- Carries a motor's rotor ring on a steel shaft, and the shaft's rear bearing.
- Positions in mm along the axis:
  - shaft: 13.53 mm diameter to 27.3, then an M13.5 × 0.5 thread from 28.5 to 33.2
  - spacer face: 19.5, the hub's front stop
  - rotor ring: steel yoke that carries all the magnets' flux, bore 26.5, from 19.5 to 26.1, with a recess of 28 mm diameter in its last 0.8 mm; bonded
  - fixed plate: 20 mm bore from 26.6 to 27.3
  - rear bearing: 17 × 23 × 4, from 27.9 to 31.9
  - nut: presses the bearing's inner ring at 31.9 with about 1.1 kN; its 15.17 mm spigot reaches in to 29
- 0.35 N m at worst, 3,000 rpm, up to 100 °C.
- 1,000 a year.

Since the yoke carries the flux, the hub needn't be steel. 7075-T6 keeps the rotor light.

The 13.5 mm bore is 0.03 tight on the shaft. At 100 °C aluminium outgrows steel by 13.5 × 11e-6 × 80 = 0.012 mm, so a nominal 0.018 remains for 0.35 N m, and the nut's clamp helps.

The yoke slides on a 26.45 mm seat, which leaves 0.05 for epoxy, up to a 27.7 mm collar that lies in its recess. Behind, an 18.2 mm neck passes the fixed plate with 0.9 mm of air and forms the bearing's shoulder.

The bearing seat ends at 31.6, 0.3 short of the bearing's face. If it stood flush or proud, the nut would press the hub and leave the ring loose. A 15.2 mm socket takes the nut's spigot and leaves 0.9 mm of wall.

Bores and journal are turned in one chucking. The yoke's seat follows from a collet on that journal.

The part in build123d (millimetres):

```python
"""Rotor hub."""

from build123d import *

EDGE = -0.2  # in an outline, a negative corner is a chamfer and a positive one a radius
LEAD_IN = -0.3
ROOT = 0.2
BOND = 0.05  # play of a seat for epoxy
STACK_Z = 19.5
STACK_L = 6.6
STACK_END = STACK_Z + STACK_L
REAR_BEARING = (17, 23, 4, 1.6, 20)  # 6703
REAR_BEARING_Z = 27.9
SHAFT_D = 13.5
HUB_D, HUB_COLLAR_D, HUB_COLLAR_L = 26.5, 27.7, 0.8
HUB_SHOULDER_D, HUB_SOCKET_D, HUB_END = 18.2, 15.2, 31.6  # it ends short of the narrowest bearing, so that the nut clamps the ring


def half_section(*outline):
    """The half section of a round piece, from corners (diameter, z) or (diameter, z, corner)."""
    with BuildSketch(Plane.XZ) as sketch:
        with BuildLine():
            Polyline([(p[0] / 2, p[1]) for p in outline], close=True)
        make_face()
        for d, z, corner in (p for p in outline if len(p) == 3):
            vertex = sketch.vertices().sort_by_distance((d / 2, z, 0))[0]
            if corner > 0:
                fillet(vertex, corner)
            else:
                chamfer(vertex, -corner)
    return sketch.sketch


HUB_TURNED = [
    (SHAFT_D, STACK_Z, LEAD_IN), (HUB_D - BOND, STACK_Z, -0.4), (HUB_D - BOND, STACK_END - HUB_COLLAR_L, ROOT),
    (HUB_COLLAR_D, STACK_END - HUB_COLLAR_L), (HUB_COLLAR_D, STACK_END, EDGE), (HUB_SHOULDER_D, STACK_END, 0.4),
    (HUB_SHOULDER_D, REAR_BEARING_Z), (REAR_BEARING[0], REAR_BEARING_Z, ROOT), (REAR_BEARING[0], HUB_END, LEAD_IN),
    (HUB_SOCKET_D, HUB_END, LEAD_IN), (HUB_SOCKET_D, REAR_BEARING_Z, ROOT), (SHAFT_D, REAR_BEARING_Z)]

with BuildPart() as hub:
    revolve(half_section(*HUB_TURNED), Axis.Z)

result = hub.part
```
